This part carries a robot joint's torque from gear to output, and must twist just enough for strain gauges to read it. Heights are from the output bearing's inner ring, positive toward the next link.

- Bearing: 72 mm bore. It takes all bending. Two M3 holding threads at 0° and 180° on an 84 mm circle.
- Next link: bears at +8 and centres on 100 mm. Eight M8 screws on the 84 mm circle, from 22.5°, pass through into the bearing. A 4 mm dowel at 90°.
- Gear cup: bears at −11, with a 30 mm bore and eight M10 screws, class 12.9, on a 45 mm circle.
- An oil seal runs on 60 mm, from −10.5 to −2.5.
- A 24.9 mm steel tube is pressed in from the gear side up to +3.4. A 24 mm cable bush fills the eye beyond.
- Gauges lie on the front face, 58 to 66.5 mm across.
- 345 Nm rated, 738 Nm peak. 1,000 a year.

The gauges need a small, repeatable strain, so I want a strong steel that springs back fully: 42CrMo4, turned, then slotted and drilled from one side.

Eight curved slots, 4 mm wide, part a stiff hub from a stiff rim. Between them stand eight spokes, 6 mm wide and 10 mm high, right under the gauges. At peak each carries 738 / (0.0325 × 8) = 2,840 N, a mean shear of 47 MPa, so they stay well within the steel's elastic range.

The rim is 8 mm thick and clamped between link and bearing, which keeps bending out of the spokes. The hub is 60 mm across for the seal. Its M10 threads run right through, and at 45 kN each with a friction of 0.1 they grip 8 × 45 × 22.5 × 0.1 = 810 Nm. The tube's seat is 24.87 mm, a press fit of 0.03 mm.

CAD program (build123d, mm):

```python
"""Large torque sensor. Z runs toward the next link; the face of the bearing's inner ring, from which the brief measures, lies at Z = 30."""

import math
from dataclasses import dataclass
from functools import cache
from typing import NamedTuple
from build123d import *

EDGE = 0.5  # lead-in chamfers
SLIP, MILLED_SLIP = 0.04, 0.16  # play of a pilot or a bonded seat, on the diameter; of a pilot in a milled bore
PITCH = {2.5: 0.45, 3: 0.5, 4: 0.7, 5: 0.8, 6: 1, 8: 1.25, 10: 1.5}
FINE = {8: 1, 12: 1, 16: 1.5, 25: 1.5}  # the pitches of the sockets' threads
CLEAR = {2.5: 2.9, 3: 3.4, 4: 4.5, 5: 5.5, 6: 6.6, 8: 9, 10: 11}
COUNTERBORE = (6, 3.2)  # for M3
BOARD_T, SPACER, ENCODER_H, SEAL_W, PILOT, DOWEL = 1.6, 3, 10, 4, 1.5, 4
DOWEL_FIT = 0.02
TUBE_FIT = 0.03
SHIM = 0.5  # the middle one of a set from 0.2 to 0.8
NUT_THREAD = 7
SINK_WALL = 1.5
SINK_FLOOR = 4
SINK_LIP = 1
RING_T = 1.5
RING_GAP = 0.5
TUBE_GRIND = 0.1
LEAD_PLAY = 1  # round a motor's leads in their window


@dataclass(frozen=True)
class Drive:
    """A drive cartridge. Z runs toward its output, from the face that it is screwed to. Bolt circles are (diameter, thread, count)."""
    name: str
    gear: int  # size of the strain wave set
    ratio: int
    torque: tuple  # rated, peak
    motor: tuple  # watts, rated and peak torque; the gear passes three quarters of them
    brake_nm: float
    body_d: float
    flange_d: float
    flange_t: float
    mount: tuple
    bearing: tuple  # crossed roller: bore, race, width
    link: tuple
    sensor: tuple  # rim diameter, rim thickness, hub diameter, inner radius and width of the slots, width and count of the spokes
    bulkhead: tuple  # thickness, eye
    spline: tuple  # rigid spline: diameter, width, pilot
    gear_bolts: tuple
    cup: tuple  # flexible spline: diameter, length, thickness of its boss
    cup_bolts: tuple
    stator: tuple  # diameter, bore, length, end turns of its tooth coils; the air gap bears about 16 kPa at the rated torque
    rotor: tuple  # thickness of its rim (magnets and back iron), of its web and of its hub
    shaft: tuple  # journal, bore
    ball: tuple  # name, outside, width
    seal_d: float
    hub_seal: float  # its width
    nut: tuple  # seal nut: thread, pitch, seat of its seal
    tube: tuple  # outside, wall
    ring_ball: tuple  # the output encoder ring's bearing: name, bore, outside
    bundle: tuple  # the cables in the tube: radius of their ring, diameter of the bus's cores
    brake: tuple  # diameter, height, wall of its hub
    rear_bolts: tuple
    leads: tuple  # the three phases: diameter, pitch, mm2 of their lugs
    grams: tuple  # rigid spline, flexible spline, wave generator, stator, rotor, brake

    bearing_top = property(lambda s: s.flange_t + s.bearing[2])
    nose = property(lambda s: s.bearing_top + s.sensor[1])
    cup_top = property(lambda s: s.flange_t + s.cup[2] + 1)
    gear_end = property(lambda s: s.cup_top - s.cup[1])
    spline_top = property(lambda s: s.gear_end + s.spline[1])
    wave_end = property(lambda s: s.gear_end + PILOT + 1)
    web_end = property(lambda s: s.gear_end - 4)
    plate_end = property(lambda s: s.gear_end + PILOT - SEAL_W - 1 - s.ball[2])
    front_ball = property(lambda s: s.plate_end - SHIM)
    stator_top = property(lambda s: s.plate_end - 1)
    stator_end = property(lambda s: s.stator_top - s.stator[2])
    wall_top = property(lambda s: s.stator_end - 1)
    rear_ball = property(lambda s: s.wall_top - s.ball[2])
    motor_end = property(lambda s: s.wall_top - s.ball[2] - 1.5)
    brake_end = property(lambda s: s.motor_end - s.brake[1])
    encoder_end = property(lambda s: s.brake_end - ENCODER_H)
    board_top = property(lambda s: s.encoder_end - SPACER)
    board_face = property(lambda s: s.board_top - BOARD_T)
    tube_d = property(lambda s: s.tube[0] - TUBE_GRIND)
    tube_end = property(lambda s: s.encoder_end + RING_GAP)
    fast_ring = property(lambda s: s.brake_end - RING_GAP - RING_T)  # the backs of the encoder's two rings
    slow_ring = property(lambda s: s.fast_ring - RING_GAP - RING_T)
    ring_seat = property(lambda s: s.encoder_end + SINK_LIP)
    brake_hub = property(lambda s: s.seat_d / 2 + s.brake[2])
    eye_end = property(lambda s: s.nose - 4)
    tube_top = property(lambda s: s.eye_end - 0.6)
    motor_flange = property(lambda s: s.gear_bolts[1] + 1)
    motor_d = property(lambda s: s.stator[0] + 5)
    skirt_d = property(lambda s: s.flange_d + 1.5)
    lead_y = property(lambda s: round(math.sqrt((s.stator[0] / 2 - 2 - s.leads[0] / 2) ** 2 - s.leads[1] ** 2), 1))
    lead_xs = property(lambda s: [k * s.leads[1] for k in (1, 0, -1)])
    lead_window = property(lambda s: 2 * (s.leads[1] + LEAD_PLAY) + s.leads[0])
    shaft_end = property(lambda s: s.fast_ring + RING_GAP)
    seat_top = property(lambda s: s.spline_top - 0.5)
    shaft_top = property(lambda s: s.spline_top + NUT_THREAD - 0.5)
    nut_top = property(lambda s: s.spline_top + NUT_THREAD + SEAL_W + 0.5)
    nut_flats = property(lambda s: s.nut[2] + 6)
    seat_d = property(lambda s: s.shaft[0] - 1)
    lip_d = property(lambda s: s.seal_d - 2)
    eye_d = property(lambda s: s.tube[0] - 1)
    boss_bore = property(lambda s: 1.2 * s.tube[0])
    brake_pilot = property(lambda s: s.ball[1] + 3)
    sink_seat = property(lambda s: s.brake[0] + 1)
    sink_d = property(lambda s: s.sink_seat + 2 * SINK_WALL)
    sink_floor = property(lambda s: s.encoder_end + SINK_FLOOR)
    encoder_d = property(lambda s: s.rear_bolts[0] - 8)
    bundle_d = property(lambda s: 2 * s.bundle[0] + max(s.bundle[1], 4) - 0.2)
    mount_dowel = property(lambda s: min(s.mount[1], DOWEL))


LARGE = Drive("Large", 40, 120, (345, 738), (1450, 3.85, 8.3), 7, body_d=136, flange_d=154, flange_t=12, mount=(145, 5, 12), bearing=(72, 118, 18), link=(84, 8, 8),
              sensor=(100, 8, 60, 30.5, 4, 6, 8), bulkhead=(7, 68), spline=(135, 17, 108), gear_bolts=(120, 6, 12), cup=(102, 53, 6), cup_bolts=(45, 10, 8),
              stator=(104, 74, 38, 5), rotor=(5, 4, 2.5), shaft=(35, 27), ball=("6807", 47, 7), seal_d=42, hub_seal=8, nut=(33, 1, 35), tube=(25, 1.5), ring_ball=("6706", 30, 37), bundle=(5, 4.4),
              brake=(96, 15, 4), rear_bolts=(72, 3, 3), leads=(2.8, 13, 2.5), grams=(720, 170, 800, 910, 350, 600))


def polar(radius, angle, z=0):
    return Vector(radius * math.cos(math.radians(angle)), radius * math.sin(math.radians(angle)), z)


def circle_of(bolts, start=None):
    """The (x, y) of a bolt circle; left to itself it straddles the Y axis."""
    pcd, _, count = bolts
    start = 90 + 180 / count if start is None else start
    return [tuple(polar(pcd / 2, start + 360 * k / count))[:2] for k in range(count)]


def broken(points, size=EDGE):
    """A turned outline of (radius, z) with its outside corners chamfered."""
    turn = math.copysign(1, sum(a[0] * b[1] - b[0] * a[1] for a, b in zip(points, points[1:] + points[:1])))
    out = []
    for a, p, b in zip(points[-1:] + points, points, points[1:] + points[:1]):
        u, v = Vector(a[:2]) - Vector(p[:2]), Vector(b[:2]) - Vector(p[:2])
        cut = min(size, 0.3 * u.length, 0.3 * v.length)
        if turn * v.cross(u).Z > 0.9 * u.length * v.length and p[0] > 0:
            out += [tuple(round(c, 3) for c in Vector(p) + w.normalized() * cut)[:2] for w in (u, v)]
        else:
            out.append(p)
    return out


def turned(points, plane=Plane.XY):
    """An outline of (radius, z) revolved about the plane's normal. A third number is the radius of the arc that leads to that point."""
    with BuildPart(mode=Mode.PRIVATE) as part:
        with BuildSketch(Plane.XZ):
            with BuildLine():
                for a, b in zip(points, points[1:] + points[:1]):
                    RadiusArc(a[:2], b[:2], b[2]) if len(b) > 2 else Line(a[:2], b)
            make_face()
        revolve(axis=Axis.Z)
    return part.part.solid().moved(plane.location)


class Holes(NamedTuple):
    """Holes down from the face of a plane. thread: how deep they are tapped; seat: counterbore diameter and depth."""
    plane: Plane
    spots: list
    d: float
    depth: float
    thread: float = 0
    blind: bool = False
    seat: tuple = ()
    reamed: bool = False
    fine: bool = False

    @property
    def pitch(self):
        return (FINE if self.fine else PITCH)[self.d]

    @property
    def drill(self):
        return round(self.d - self.pitch, 2 if self.d < 4 else 1) if self.thread else self.d

    def solids(self):
        r, wide = self.drill / 2, self.seat[0] / 2 if self.seat else self.d / 2
        outline = [(0, 0.2), (wide, 0.2)] + ([(wide, -self.seat[1]), (self.d / 2, -self.seat[1])] if self.seat else [])
        outline += [(self.d / 2, -self.thread), (r, -self.thread)] if self.thread and self.blind else []
        end = r if self.blind else self.d / 2
        tool = turned(outline + [(end, -self.depth), (0, -self.depth - self.blind * r * math.tan(math.radians(20)))])
        return [tool.moved(self.plane.location * Pos(x, y)) for x, y in self.spots]


def drill(*groups):
    for holes in groups:
        add(holes.solids(), mode=Mode.SUBTRACT)


def up(z):
    return Plane.XY.offset(z)


def reach(form, start, way, wall=0, far=170):
    """Where a line from inside a form comes out."""
    near, step = 0, 4
    while form(*(start + way * (near + step)), wall) < 0 and near < far:
        near += step
    x, y, z, u, v, w = *start, *way
    for _ in range(16):
        step /= 2
        near += step * (form(x + u * (near + step), y + v * (near + step), z + w * (near + step), wall) < 0)
    return start + way * near


def outline(form, plane, inset=0, count=40):
    """The line in which a plane cuts a skin, moved in by the inset, as (x, y) on that plane."""
    ends = [plane.to_local_coords(reach(form, plane.origin, plane.y_dir * way)).Y for way in (1, -1)]
    middle, wide = plane.from_local_coords((0, sum(ends) / 2)), (ends[0] - ends[1]) / 2
    narrow = (reach(form, middle, plane.x_dir) - middle).length
    ways = [plane.x_dir * narrow * math.cos(2 * math.pi * k / count) + plane.y_dir * wide * math.sin(2 * math.pi * k / count) for k in range(count)]
    rim = [plane.to_local_coords(reach(form, middle, way.normalized())) for way in ways]
    return [tuple(p + Vector(a.Y - b.Y, b.X - a.X).normalized() * inset)[:2] for a, p, b in zip(rim[-1:] + rim, rim, rim[1:] + rim[:1])]


def torque_sensor_outline(s):
    rim, spigot, hub, pilot, seat, eye = (s.sensor[0] - MILLED_SLIP) / 2, (s.bearing[0] - SLIP) / 2, s.sensor[2] / 2, (s.boss_bore - SLIP) / 2, (s.tube_d - TUBE_FIT) / 2, s.eye_d / 2
    return broken([(seat, s.cup_top - 2), (pilot, s.cup_top - 2), (pilot, s.cup_top), (hub, s.cup_top), (hub, s.bearing_top - 2), (spigot, s.bearing_top - 2), (spigot, s.bearing_top), (rim, s.bearing_top),
                   (rim, s.nose), (eye, s.nose), (eye, s.eye_end), (seat, s.eye_end)])


def sensor_spots(s):
    """Two screws between those of the link keep the sensor on its bearing."""
    return circle_of((s.link[0], 3, 2), 90 + 360 / s.link[2] * (s.link[2] // 4))


def torque_sensor_holes(s):
    rim, hub = s.sensor[1] + 0.2, s.nose - s.cup_top + 0.2
    return [Holes(up(s.nose), circle_of(s.link), CLEAR[s.link[1]], rim), Holes(up(s.nose), [(0, s.link[0] / 2)], DOWEL - DOWEL_FIT, rim, reamed=True), Holes(up(s.nose), circle_of(s.cup_bolts), s.cup_bolts[1], hub, hub),
            Holes(up(s.nose), sensor_spots(s), CLEAR[3], rim, seat=COUNTERBORE)]


def sensor_slots(s):
    """The arcs between the spokes that twist under torque: radius, width, and each slot's first and last angle."""
    _, _, _, inner, width, spoke, count = s.sensor
    radius = inner + width / 2
    half = 180 / count - math.degrees(math.asin((spoke + width) / 2 / radius))
    return radius, width, [(90 + 360 * k / count - half, 90 + 360 * k / count + half) for k in range(count)]


@cache
def make_torque_sensor(s):
    radius, width, arcs = sensor_slots(s)
    with BuildPart() as part:
        add(turned(torque_sensor_outline(s)))
        with BuildSketch(up(s.nose)):
            for first, last in arcs:
                SlotArc(Edge.make_circle(radius, start_angle=first, end_angle=last), width)
        extrude(amount=s.bearing_top - 2 - s.nose, mode=Mode.SUBTRACT)
        drill(*torque_sensor_holes(s))
    return part.part


result = make_torque_sensor(LARGE)
```
